Two wires are clamped side by side in this insulating block, at one end of a mains supply. Take the datum on the screw axes, at mid-thickness of the contact bars. The poles are 5 mm apart. Each has an M2.5 screw with a 4 mm head whose top is 8 mm up, and a steel cage 4 mm wide and 4.5 mm long that rises 2.5 mm and must not turn. Each also has a flat bar, 2.5 x 0.8 mm, pushed in from behind. The bars' 2 mm tails turn off sideways, 4.2 and 9.2 mm behind the screws: to the left at one end of the supply, to the right at the other. The housing offers a ledge 6 mm below the datum, with a recess 8.5 mm long in it, and a ceiling 9.5 mm above. Sideways, the circuit board into which the tails are soldered lies 5.2 mm from the middle between the poles, and a rib of the housing about 5.3 mm on the other side. A 3.5 mm blade applies 0.4 Nm, and wires up to 2.5 mm² get pulled. The supply uses two blocks, so 200,000 a year.

The block insulates and guides while the clamping force stays in the metal, so flame-retardant PA6, injection moulded, is enough. Two pockets of 4.2 x 4.7 mm, open at the foot, let the cages rise but not turn. At 5 mm pitch this leaves outer walls of only about 0.5 mm.

A shoulder 1 mm thick keeps each screw captive; its countersunk 3.6 mm hole passes the blade but not the 4 mm head. The bars' slots are 0.08 mm narrower than the bars and open to both flanks, so one mould serves both ends of the supply. A fin 1 mm thick stands 3 mm out between the bars and stops the longer one.

Two keys, 1.8 mm deep and the full 10.4 mm wide, drop into the housing's recess. There 0.4 Nm becomes a couple of at least 400 / 10.4 = 38 N. Funnels lead loose strands under the bars.

The part in build123d (millimetres):

```python
"""Terminal body."""

from functools import cache
from build123d import *

PLAY = 0.1
END_PLAY = 0.2
DRAFT = 0.5
POLE_PITCH = 5
MOUTH_W = 3.8
MOUTH_FUNNEL = 1
FLARE = 0.5
BAR_T = 0.8
BAR_W = 2.5
BAR_TIP = 3.8
TAIL_W = 2
BAR_POINT = 0.4
TAIL_Y = [-4.2, -4.2 - POLE_PITCH]
CAGE_T = 0.6
CAGE_L = 4.5
CAGE_WINDOW = 2.8
CAGE_CORNER = 0.12
OPENING = 2.5
SCREW_L = 6
HEAD_H = 1.6
BLOCK_W, BLOCK_OUT, BLOCK_TOP, BLOCK_FOOT, DRIVER_D = 10.4, 4.8, 9.3, -5.9, 3.6  # takes the 0.6 x 3.5 blade of ISO 2380
LEDGE, PRESS, KEY_Y, KEY_T, KEY_H, FIN_T, FIN_H = 0.6, 0.08, 4.1, 1.5, 1.8, 1, 5
CAGE_W = CAGE_WINDOW + 2 * CAGE_T
CAGE_FLOOR = -BAR_T / 2 - CAGE_CORNER - OPENING
SIDES = (1, -1)


def span(x0, x1, y0, y1):
    """A rectangle between two pairs of coordinates."""
    with BuildSketch(mode=Mode.PRIVATE) as sketch:
        with Locations(((x0 + x1) / 2, (y0 + y1) / 2)):
            Rectangle(abs(x1 - x0), abs(y1 - y0))
    return sketch.sketch


@cache
def pockets():
    """The two pockets in which the cages rise without turning."""
    roof = BAR_T / 2 + SCREW_L + HEAD_H + END_PLAY + PLAY
    with BuildPart() as room:
        with BuildSketch(Plane.XY.offset(roof)):
            with GridLocations(POLE_PITCH, 0, 2, 1):
                Rectangle(CAGE_W + 2 * PLAY, CAGE_L + 2 * PLAY)
        extrude(amount=BLOCK_FOOT - roof, taper=-DRAFT)
    return room.part


@cache
def slots():
    """The slots that grip the bars by their edges; a tail may leave to either side."""
    inner = TAIL_Y[0] - TAIL_W / 2
    with BuildPart() as room:
        with BuildSketch():
            with GridLocations(POLE_PITCH, 0, 2, 1):
                add(span((PRESS - BAR_W) / 2, (BAR_W - PRESS) / 2, inner, BAR_TIP + END_PLAY))
            add([span(s * POLE_PITCH / 2, s * BLOCK_W, inner, inner + TAIL_W) for s in SIDES])
        extrude(amount=(BAR_T + PLAY / 2) / 2, both=True)
    return room.part


def entry(width, floor):
    """A wire entry, open right up to the bar's face; two sloping ledges carry the bar's tip."""
    top, flat = -BAR_T / 2, CAGE_WINDOW / 2 - LEDGE
    half = [(width / 2, floor), (width / 2, top + flat - width / 2), (flat, top)]
    return Polygon(*half, *[(-x, z) for x, z in reversed(half)], align=None, mode=Mode.PRIVATE)


inner = TAIL_Y[0] - TAIL_W / 2
with BuildPart() as body:
    with BuildSketch(Plane.XY.offset(BLOCK_FOOT)):
        add(span(-BLOCK_W / 2, BLOCK_W / 2, inner, BLOCK_OUT))
    extrude(amount=BLOCK_TOP - BLOCK_FOOT, taper=DRAFT)
    # A fin parts the two bars, and the long bar's tail bottoms on it
    with BuildSketch(Plane.XZ.offset(-TAIL_Y[1] - TAIL_W / 2)):
        Rectangle(FIN_T, FIN_H)
    extrude(amount=TAIL_Y[1] - TAIL_Y[0], taper=-DRAFT)
    add(pockets(), mode=Mode.SUBTRACT)
    # Two keys pass the screwdriver's torque and the wires' pull to the base
    with BuildSketch(Plane.XY.offset(BLOCK_FOOT)):
        with GridLocations(0, 2 * KEY_Y - KEY_T, 1, 2):
            Rectangle(BLOCK_W, KEY_T)
    extrude(amount=-KEY_H, taper=DRAFT)
    chamfer(body.edges().group_by(Axis.Z)[0].filter_by(Axis.X), FLARE)
    with Locations((0, 0, BLOCK_TOP)), GridLocations(POLE_PITCH, 0, 2, 1):
        CounterSinkHole(DRIVER_D / 2, DRIVER_D / 2 + BAR_POINT, HEAD_H, 90)
    add(slots(), mode=Mode.SUBTRACT)
    # Funnels for the wires
    for s in SIDES:
        for y, width, floor in ((CAGE_L / 2, CAGE_WINDOW, CAGE_FLOOR), (BLOCK_OUT, MOUTH_W, BLOCK_FOOT + MOUTH_FUNNEL)):
            with BuildSketch(Plane.XZ.offset(-y)):
                add(Pos(s * POLE_PITCH / 2, 0) * entry(width, floor))
        loft(mode=Mode.SUBTRACT)

result = body.part
```
